Beside a robot's telescopic boom slides a 20 mm guide rod. This part holds the rod's bushes and belongs to a welded steel frame.

Datum: front face of the frame's cross tube; forward positive, in mm.

- The part starts at that face, where the rod comes through a 22 mm hole.
- A 25 mm square tie tube, centred at 67, meets it from the left. The tie tube's end is coped to 32 mm across, and the part is held there too.
- Two bronze bushes, 20 x 26 x 25, are pressed in from the front. The front one has a 32 x 3 flange.
- The rod travels 505. Fully out, its rear end stands at 274, and both bushes must still hold it. The end carries a cap 21 across.
- A yoke on the rod comes back as far as 490.
- Load: 60 N up or down at the yoke, 630 beyond the part's front end, when fully out.
- Rain, dust. 25 a year.

Both bushes must sit ahead of the rod's last position at 274. The tube is 374 long, and its seat is bored 95 deep from the front, so the inner bush starts at 279, and the front one's flange lies on the tube's end at 374. Their centres are 73 apart. Fully out, 60 N at the yoke then loads the front bush with about 0.6 kN, or 1.2 MPa.

The outside is 32 mm, to fit the tie tube's coped end. A 3.5 mm wall leaves a 25 mm bore, which clears the rod's 21 mm cap. It also leaves material to bore the seat, with 3 mm of wall round the bushes. The seat is bored to 26 H7, 26.00 to 26.02 mm. Bought 26 mm sintered bushes are made some 0.03 to 0.06 mm oversize for such a seat, so they already bring their own press fit. A seat of 25.98 mm would squeeze them by 0.05 to 0.08 mm, and they could close on the rod. The seat's inner end is a shoulder that stops the inner bush.

S355 tube welds into the frame. It is faced and chamfered first, and the seat is bored only after welding, because the welds would pull the tube, and the seat with it, out of line with the boom. Boring the seat takes only 0.5 mm a side out of the 25 mm bore, so the welded tube must first be set straight, to within 0.3 mm at the seat.

CAD program (build123d, mm):

```python
"""Guide tube. Z runs forward, and the cross tube's front face is at z = 271."""

import math
from build123d import *

GUIDE = (32, 3.5)
GUIDE_END = 645
GUIDE_ROD = 20
GUIDE_BUSH = (GUIDE_ROD, 26, 25, 32, 3)
GUIDE_SEAT = 95  # depth of the bushes' seat, which is bored to 26 H7 after welding
CROSS = 30
CROSSES_X = (85, 256)


def rounded_path(corners, radii, closed):
    """Lines from corner to corner, with an arc at each corner that has a radius."""
    stops = []
    for k, (corner, radius) in enumerate(zip(corners, radii)):
        if not radius:
            stops.append([corner])
            continue
        back, on = (corners[k - 1] - corner).normalized(), (corners[(k + 1) % len(corners)] - corner).normalized()
        half = math.acos(back.dot(on)) / 2
        crown = corner + (back + on).normalized() * (radius / math.sin(half) - radius)
        stops.append([corner + back * (radius / math.tan(half)), crown, corner + on * (radius / math.tan(half))])
    edges = [Edge.make_three_point_arc(*stop) for stop in stops if len(stop) == 3]
    edges += [Edge.make_line(a[-1], b[0]) for a, b in zip(stops, stops[1:] + stops[:closed]) if (a[-1] - b[0]).length > 1e-6]
    return Wire.combine(edges)[0]


def outline(*corners, on=Plane.XY):
    """A face from its corners: (x, y), or (x, y, radius)."""
    face = Face(rounded_path([Vector(c[0], c[1]) for c in corners], [c[2] if len(c) > 2 else 0 for c in corners], True))
    return on * (face if face.normal_at().Z > 0 else -face)


def turned(*corners, at=Location(), mode=Mode.ADD):
    """A half section of (radius, z) corners, revolved."""
    revolve(at * outline(*corners, on=Plane.XZ), Axis.Z.located(at), mode=mode)


r, bore, seat, start = GUIDE[0] / 2, GUIDE[0] / 2 - GUIDE[1], GUIDE_BUSH[1] / 2, CROSSES_X[1] + CROSS / 2
with BuildPart() as tube:
    turned((bore, start), (r - 1, start), (r, start + 1), (r, GUIDE_END - 0.5), (r - 0.5, GUIDE_END), (seat + 0.5, GUIDE_END),
           (seat, GUIDE_END - 0.5), (seat, GUIDE_END - GUIDE_SEAT), (bore, GUIDE_END - GUIDE_SEAT))

result = tube.part
```
